Machine-guard doors need a top and a bottom member for their welded frames.

- Posts: 730 clear between them. The door keeps 5 mm to each.
- Stiles: upright 30 mm square steel tube at both sides, flush with the door's outer edges.
- Wire mesh is welded to the frame's inner face and laps it by 8 mm all round.
- Someone will step on the lower one: 800 N in the middle.
- No open tube ends, as stone dust and wash water collect in them.
- The finished frame is powder-coated.
- Two doors per machine, so four pieces, 48 a year.

The door is 730 - 10 = 720 mm wide, and that is the length of this piece on its long side. It is the same 30 mm square tube as the stiles, in S235, so the faces line up and the mesh lies flat across the corners.

Both ends are sawn at 45 degrees, leaving 660 mm on the short side. Two mitres close each other when welded. A square butt joint would leave one tube open at every corner, with a cap to buy or weld.

The wall is 3 mm. Taken as a beam on two supports about 690 apart, 800 N gives 138 N m. The section has 2480 mm³, so the stress is 56 MPa, and the wall is thick enough to weld without burning through. There are no holes: mesh and stiles are welded on, and hinges, handle and lock belong on the stiles.

CAD program (CadQuery, mm):

```python
"""Door rail."""

import cadquery as cq

POST = 50
DOOR_BAY = 780
TUBE, TUBE_WALL, TUBE_R, LEAF_GAP = 30, 3, 4, 5

length = DOOR_BAY - POST - 2 * LEAF_GAP
bore = TUBE - 2 * TUBE_WALL

outside = cq.Workplane("XY").rect(TUBE, TUBE).extrude(length).edges("|Z").fillet(TUBE_R)
inside = cq.Workplane("XY").rect(bore, bore).extrude(length).edges("|Z").fillet(TUBE_R - TUBE_WALL)

mitre = (
    cq.Workplane("XZ")
    .polyline([(TUBE / 2, 0), (TUBE / 2, length), (-TUBE, length - 1.5 * TUBE), (-TUBE, 1.5 * TUBE)])
    .close()
    .extrude(TUBE, both=True)
)

tube = outside.cut(inside).intersect(mitre)

result = tube
```
